- Carries the rating and standard of an industrial plug, readable for the plug's life.
- Sits on the side of a moulded barrel 48.9 mm in diameter. This waist is about 21 mm long, between two lands of 49.5 mm.
- The barrel slides into a socket at every use, so nothing may stand above the lands or catch an edge. The barrel can be recessed by up to 0.3 mm to suit.
- Sees rain, mud and greasy hands.
- Applied by hand at a bench, with no curing. 200,000 a year.

Rubbing, water and grease rule out paper, so the label is self-adhesive polyester, cut on a steel-rule die. It needs no curing.

It is 19 mm along the barrel, which fits the 21 mm waist with a margin at both ends. Round the barrel it is 25 mm long, about 59° of arc, so all of it can be read from one side. The film is 0.2 mm thick. In a recess of that depth its face lies flush with the waist and 0.3 mm below the lands, so the socket rubs on the lands and not on the print. The corners have a 1.2 mm radius, because a sharp corner is where a label starts to peel.

CAD program (CadQuery, mm):

```python
"""Label."""

from math import sin
import cadquery as cq

BODY_R = 27.5
SHROUD_END = 40
WAIST_R = 24.45
LABEL_X, LABEL_WIDTH, LABEL_LENGTH, LABEL_T, LABEL_CORNER = 20.8, 19, 25, 0.2, 1.2
LABEL_R, LABEL_WRAP = WAIST_R - LABEL_T, LABEL_LENGTH / WAIST_R


band = cq.Workplane("YZ").circle(WAIST_R).circle(LABEL_R).extrude(SHROUD_END)

label = (
    cq.Workplane("XZ")
    .center(LABEL_X, 0)
    .rect(LABEL_WIDTH, 2 * WAIST_R * sin(LABEL_WRAP / 2))
    .extrude(BODY_R)
    .edges("|Y")
    .fillet(LABEL_CORNER)
    .intersect(band)
)

result = label
```
